A hospital robot's motor driver must come out downward with hand tools, so it rides on a hatch under the base plate, which also takes its heat; 200 a year. From the driver's centre, the opening in the plate runs 73 mm to each side, 33 mm ahead and 41 mm behind, and M5 threads wait in the plate at (±85, ±22) mm. The driver weighs 0.4 kg, has a flange of 140 × 62 mm with M4 holes at (±64, ±22) mm, and stands with its flange level with the plate's underside. Keep the hatch at least 75 mm above the floor, which is 90 mm below the plate.

Heat decides the material. The driver's flange lies flat on a bare aluminium plate whose whole underside faces open air. 5052-H32 conducts heat far better than steel and needs no paint, which would hinder the contact.

The plate is 190 × 66 mm. It spans the 146 mm opening and overlaps the base by 22 mm at each end, where four M5 screws go in from below. The driver is bolted to it on the bench, and both go up together: the driver passes through the opening, with 3 mm to spare at each end of the flange, and the plate stops against the base.

At 4.76 mm the plate gives the driver's M4 screws more than six turns of thread, so no nuts stick out underneath. For a load of 4 N it is far stronger than it needs to be. It is laser-cut, tapped in a jig and tumbled, because technicians handle its edges.

CAD program (CadQuery, mm):

```python
"""Driver hatch. It carries the motor driver and takes its heat."""

import cadquery as cq

PLATE = 4.76
CLEAR = {3: 3.4, 4: 4.5, 5: 5.5, 6: 6.6}  # clearance holes by thread


def quad(x, y):
    return [(sx * x, sy * y) for sy in (-1, 1) for sx in (-1, 1)]


DRIVER_HOLES = quad(64, 22)
HATCH = (190, 66)
HATCH_HOLES = quad(85, 22)


hatch = (
    cq.Workplane("XY")
    .box(*HATCH, PLATE, centered=(True, True, False))
    .edges("|Z")
    .fillet(6)
    .faces(">Z")
    .workplane(origin=(0, 0, PLATE))
    .pushPoints(HATCH_HOLES)
    .hole(CLEAR[5])
    .faces(">Z")
    .workplane(origin=(0, 0, PLATE))
    .pushPoints(DRIVER_HOLES)
    .hole(4)
)

result = hatch
```
